The stored-energy mechanism of a circuit breaker sits between two steel plates, 3 mm thick, and this tie keeps them 83 mm apart at their lower front corner through 10,000 closing shocks. Everything is stacked on the right plate, which has an 8.1 mm hole for the tie, and the left plate, with a hole of 8.4, goes on last and is fixed from outside; no pivot or spring hangs on the tie, but the foot of a charging lever sweeps past 7.3 mm from its axis. Production is 3,000 a year, for use indoors.

The two ends have different tasks. On the right the tie must stay put while the mechanism is stacked, so an 8 mm spigot goes through the plate and is spun over to a head 10 across and 1 high. On the left the plate arrives last, so that end has an M8 thread, 16 deep, for a bolt from outside.

The body is 12 in diameter and 83 long between its faces. It gives each plate a shoulder at least 1.5 mm wide to sit on, leaves 2 mm of wall round the thread, and clears the lever's foot by 1.3.

All of it is round, so it is turned from bar. Mild steel S235 is soft enough to be spun over without cracking, and the load asks for nothing stronger. It is zinc plated before riveting.

CAD program (FreeCAD, mm):

```python
"""Lower spacer, as riveted. It lies along z with the middle of its 83 mm body at z = 0: the right end, with the spigot, is up and the left end, with the thread, is down."""

import FreeCAD as App
import Part
from FreeCAD import Vector

PLATE = 3  # thickness of the mechanism's plates
MECH_IN = 41.5


def turned(start, *steps, lead=0.3):
    """Revolves (diameter, length) steps about z from start, with a lead-in at both ends."""
    points, z = [], start
    for d, length in steps:
        points += [(d / 2, z), (d / 2, z + length)]
        z += length
    first, last = points[0][0], points[-1][0]
    if lead:
        points = [(first - lead, start), (first, start + lead), *points[1:-1], (last, z - lead), (last - lead, z)]
    corners = [Vector(x, 0, h) for x, h in [(0, start), *points, (0, z), (0, start)]]
    return Part.Face(Part.makePolygon(corners)).revolve(Vector(0, 0, 0), Vector(0, 0, 1), 360)


def rivet_tail(d, riveted, grip=PLATE, head=1):
    """The steps of a spigot through a plate: with its spun head, or as turned."""
    return [(d, grip), (d + 2 * head, head)] if riveted else [(d, grip + round(head * (1 + 2 * head / d) ** 2, 1))]


riveted = True

spacer = turned(-MECH_IN, (12, 2 * MECH_IN), *rivet_tail(8, riveted))
for d, depth in ((6.8, 20), (8, 16)):
    spacer = spacer.cut(Part.makeCylinder(d / 2, depth, Vector(0, 0, -MECH_IN)))

result = spacer
Part.show(result)
```
